Each jaw of an air gripper swings on one of these. Distances are from the jaw's mid-plane, the same on both sides.

- Jaw: 18.9 mm wide, with a 7.94 mm hole in which the part must stay fixed.
- Bushes: one each side, bronze, 8 mm bore, from 10.0 to 18.0 mm. The part turns in them with 0.03 to 0.05 mm of play.
- Both seats are closed at 18.0 mm, and the part must not touch their floors.
- Motion: 25° back and forth, for two million cycles.
- Load: 560 N across the axis, shared by the two bushes.
- Light grease; some dust.
- 1,600 a year.

Wear decides this part, not strength. Each bush takes 280 N about 4.3 mm from the jaw's flank, which bends an 8 mm pin to only 280 x 4.3 / 49.5 = 24 MPa. So the steel is chosen for its surface: 100Cr6, hardened through to 60 HRC, so that dust in the grease wears the bush before the pin.

One diameter, 7.96 mm, serves the whole length. It runs in the bushes with 0.04 mm of play and is a 0.02 mm press in the jaw. A standard 8 mm dowel would leave no play, so the pin is turned from bar and ground after hardening.

At 35 mm long it ends 0.5 mm short of each seat floor and fills nearly 7.5 mm of each bush. The 0.5 mm chamfers start it in the jaw's hole and guide the bushes on.

CAD program (FreeCAD, mm):

```python
"""Pivot pin."""

import FreeCAD as App
import Part
from FreeCAD import Vector

LEAD_IN = 0.5
BUSH_BORE_D = 8
PIVOT_D, PIVOT_L = BUSH_BORE_D - 0.04, 35
d = PIVOT_D
length = PIVOT_L

pin = Part.makeCylinder(d / 2, length, Vector(0, 0, -length / 2))
pin = pin.makeChamfer(LEAD_IN, [e for e in pin.Edges if isinstance(e.Curve, Part.Circle)])

result = pin
Part.show(result)
```
